This lid covers the battery and camera bay of a 23 kg drone and comes off at every battery change.

- Datum: nose tip, y aft, x from the midplane, z from the body's seam.
- The opening in plan has corners at (±105, 372) with radius 90, (±105, 790) with radius 120, and (0, 924) with radius 25.
- The outside continues the body: half ellipses with half width and height of 168/176 at y = 330, 213/228 at 700 and 220/210 at 1,100, faired smoothly.
- A ledge lies 2.05 mm under that surface. It carries 1 mm EPDM foam tape, 14 mm wide, and, at each nut, a 0.5 mm shim.
- M4 nuts sit at (0, 380), (0, 897), (±97, 510) and (±97, 745), square to the surface.
- A frame crosses under the lid at y = 660 to 664, 3.4 mm under the outside.
- Air at 36 m/s lifts it with about 80 N.
- The body is ASA and stands in full sun.
- 60 a year.

The lid must follow a double curve, stay flush and press its tape evenly. I vacuum-form it in ASA, like the body, so both grow alike in the sun. The sheet is drawn into a hollow tool, which makes the visible outside the accurate face. A router then cuts the outline.

The wall is 1.3 mm. Over a ledge 2.05 mm down, that leaves 0.75 mm for the 1 mm tape, so it is squeezed by a quarter. The 0.5 mm shims leave 0.25 mm for the screws to draw down before they stop.

The edge stands 1 mm inside the opening all round, so the lid drops in without force. Six 4.5 mm holes follow the nuts, drilled square to the surface. Between the side holes and the edge 4.7 mm remain. Of the air's lift each screw holds only 80 / 6 = 13 N. The tape pushes harder: squeezed by a quarter, such foam gives some 30 kPa, and 14 mm x 1,200 mm x 0.03 MPa = 504 N, or 84 N a screw. An M4 screw carries the sum of 97 N with ease.

That does not prove that the lid can do without ribs. The side screws stand 235 mm apart, and between them the 1.3 mm edge may bow up off its tape. So screw down the first lid with strips of paper on the tape: each must be gripped, midway between the screws too. If one slips out, that gap needs one more M4 screw midway, with its nut and shim on the ledge; between the side screws that is at (±97, 627). Then try the strips again. A rib along the side has no room: the frame at y = 660 leaves only 3.4 - 1.3 = 2.1 mm under the lid.

The model, in CadQuery:

```python
"""Front hatch."""

import math
import cadquery as cq

M4_CLEAR = 4.5
BODY_ROWS = [  # y, half width, height above the seam, depth below it
    (0, 0, 0, 0),
    (60, 74, 68, 66),
    (330, 168, 176, 154),
    (700, 213, 228, 203),
    (1100, 220, 210, 214),
    (1650, 164, 158, 158),
    (2000, 92, 92, 92),
    (2230, 50, 50, 50),
]
BODY_LENGTH = BODY_ROWS[-1][0]
SECTIONS, NOSE_FLAT = 32, 0.4
SKIRT = 20  # how far the room inside a skin runs on past its parting
FRONT_HATCH = [(105, 372, 90), (105, 790, 120), (0, 924, 25)]
HATCH = 1.3
HATCH_GAP = 1
HATCH_SCREWS = [(0, 380), (0, 897), *((x, y) for x in (-97, 97) for y in (510, 745))]
BODY_LINES = cq.Edge.makeSpline(
    [cq.Vector(*row[1:]) for row in BODY_ROWS],
    parameters=[math.sqrt(row[0]) for row in BODY_ROWS],
)


def girth(y, depth=0.0):
    """Half width, height and depth of the body at y, on the surface that lies depth under the outside."""
    sizes = []
    for step in range(-40, 41):
        angle = math.radians(step * 2.2)
        point = BODY_LINES.positionAt(math.sqrt(max(y + depth * math.sin(angle), 0)), mode="parameter")
        sizes.append([size - depth * math.cos(angle) for size in point.toTuple()])
    return tuple((min if depth > 0 else max)(column) for column in zip(*sizes))


def body_z(x, y):
    half_width, height, _ = girth(y)
    return height * math.sqrt(1 - (x / half_width) ** 2)


def on_body(x, y):
    """The place on the body's back at x, y, with z along the outward normal."""
    slope_x = body_z(x + 0.5, y) - body_z(x - 0.5, y)
    slope_y = body_z(x, y + 0.5) - body_z(x, y - 0.5)
    return cq.Plane((x, y, body_z(x, y)), xDir=(1, 0, slope_x), normal=(-slope_x, -slope_y, 1))


def arch(y, half_width, height, skirt=0, foot=0.0):
    """Half an ellipse over its foot line, in the frame at y; a skirt carries it on past that line, widening."""
    pull = 0.5523
    shoulder = foot + (height - foot) * pull
    section = (
        cq.Workplane("XZ", origin=(0, y, 0))
        .bezier([(half_width, foot), (half_width, shoulder), (half_width * pull, height), (0, height)])
        .bezier([(-half_width * pull, height), (-half_width, shoulder), (-half_width, foot)], includeCurrent=True)
    )
    if skirt:
        wide = half_width + skirt / 10
        section = section.lineTo(-wide, foot - skirt).lineTo(wide, foot - skirt)
    return section.close().val()


def body_stations(depth, past):
    return [
        depth + NOSE_FLAT + (BODY_LENGTH + past - depth - NOSE_FLAT) * math.sin(k / (SECTIONS - 1) * math.pi / 2) ** 3.2
        for k in range(SECTIONS)
    ]


def body(depth=0.0, skirt=0, past=0):
    """The upper half of the body, depth under its outside."""
    sections = []
    for y in body_stations(depth, past):
        half_width, height, _ = girth(y, depth)
        sections.append(arch(y, half_width, height, skirt, -skirt / 200))
    return cq.Workplane(obj=cq.Solid.makeLoft(sections).clean())


def hatch_prism(half, gap):
    """The hatch's outline, from x, y and corner radius of one half, drawn in by gap."""
    corners = half + [(-x, y, radius) for x, y, radius in reversed(half) if x]
    prism = cq.Workplane("XY").polyline([corner[:2] for corner in corners]).close().offset2D(-gap).extrude(400)
    for x, y, radius in corners:
        prism = prism.edges("|Z").edges(cq.selectors.NearestToPointSelector((x, y, 200))).fillet(radius - gap)
    return prism


patch = body().intersect(hatch_prism(FRONT_HATCH, HATCH_GAP)).cut(body(HATCH, SKIRT, 5))
for x, y in HATCH_SCREWS:
    patch = patch.cut(cq.Workplane(on_body(x, y)).circle(M4_CLEAR / 2).extrude(6, both=True))

result = patch
```
